- Closes the right end of a sealed low-oxygen cabinet, and carries a dish airlock (50 N load) on its outer face.
- Datum: sharp lower front corner; y back, z up, in mm.
- Cemented over the end of a bent acrylic sheet: 655 high, 640 deep at the bottom, front leaning back 15°, outside bend radius 20, bottom's upper face at z 10.
- Airlock: floor top z 65, ceiling z 270, back y 374. Workspace floor top: z 92.
- 90 mm dishes pass through. The door on the inside has its lower edge at z 97, its front edge 16 behind the slope and its hinges at y 245. It closes on a gasket 4 wide.
- Door magnet 25 across at (145, 297); M8 sensor at (173, 297).
- M12 hose glands at y 406, 434, 462, z 73. G1/8 drains at y 505 and 600, as low as possible.
- Up to 1 kPa inside; wiped with detergent and bleach.
- Yearly need: 80.

The wall is routed from flat 10 mm acrylic, which cements gas-tight to the bent sheet. It laps over the sheet's end, so small errors in the bends don't open the joint.

The hatch is 158 mm high. Its front edge runs parallel to the slope, which makes it 164 mm long at the bottom and 122 at the top, enough for a 90 mm dish. Its lower edge lies at z 107, 10 mm above the door's edge: 3 mm of margin, 4 of gasket and 3 of door beyond it. A dish is therefore lifted 42 mm from the airlock floor. The hatch corners have a 12 mm radius, which a router cuts easily and the gasket can follow.

The magnet sits above the airlock's ceiling, out of the dishes' way. The drain holes lie at z 15, so their lower edges are level with the cabinet's bottom. Glands, drains and sensor screw straight into the 10 mm sheet.

CAD program (FreeCAD, mm):

```python
"""Right wall.

x runs back, y up, and z outward from the inner face. The origin lies 25 mm below
the brief's datum, so a height y here is the brief's z + 25.
"""

import FreeCAD as App
import Part
from FreeCAD import Vector
from math import cos, radians, tan

G18 = 9.73
DEPTH = 640
BOTTOM = 25
TOP = 680
SLOPE, WALL, BEND_R = 15, 10, 20
SUMP_DRAINS = [(y, BOTTOM + WALL + 5) for y in (505, 600)]  # one under the workspace floor, one behind it
LOCK_FLOOR = 90
MAGNET_D = 25
SENSOR_OFF = 28
HATCH_Y, HATCH_Z, HATCH_INSET = 222, (132, 290), 28
INNER_KEEPER = (145, 322)
VALVE_X = (-42, -14, 14, 42)  # valves of a block outside this wall; the first three have a hose gland each
SLEEVE_MANIFOLD_AT = (700, 448)
HOSE_GLANDS = [(SLEEVE_MANIFOLD_AT[1] + x, LOCK_FLOOR + 8) for x in VALVE_X[:3]]


def front_y(z, inset=0):
    """The y at height z of a plane that lies inset behind the sloping front."""
    return (z - BOTTOM) * tan(radians(SLOPE)) + inset / cos(radians(SLOPE))


def shifted(points, by):
    return [(x + by[0], y + by[1]) for x, y in points]


def holes(points, d):
    return [Part.makeCylinder(d / 2, WALL, Vector(x, y, 0)) for x, y in points]


def side_plate(inset, z0, z1, back, radius, corners="front"):
    """The cabinet seen from the side, WALL thick, with both front corners or all of them round."""
    points = [
        Vector(front_y(z0, inset), z0, 0),
        Vector(back, z0, 0),
        Vector(back, z1, 0),
        Vector(front_y(z1, inset), z1, 0),
    ]
    plate = Part.Face(Part.makePolygon(points + points[:1])).extrude(Vector(0, 0, WALL))
    upright = [e for e in plate.Edges if e.BoundBox.ZLength > WALL / 2]
    ordered = sorted(upright, key=lambda e: e.CenterOfMass.x)
    return plate.makeFillet(radius, {"front": ordered[:2], "all": ordered}[corners])


wall = side_plate(0, BOTTOM, TOP, DEPTH, BEND_R)
hatch = side_plate(HATCH_INSET, HATCH_Z[0], HATCH_Z[1], HATCH_Y, 12, "all")

cuts = [hatch]
cuts += holes(HOSE_GLANDS, 12)
cuts += holes(SUMP_DRAINS, G18)
cuts += holes([INNER_KEEPER], MAGNET_D + 0.1)
cuts += holes(shifted([INNER_KEEPER], (SENSOR_OFF, 0)), 8)

result = wall.cut(cuts)
Part.show(result)
```
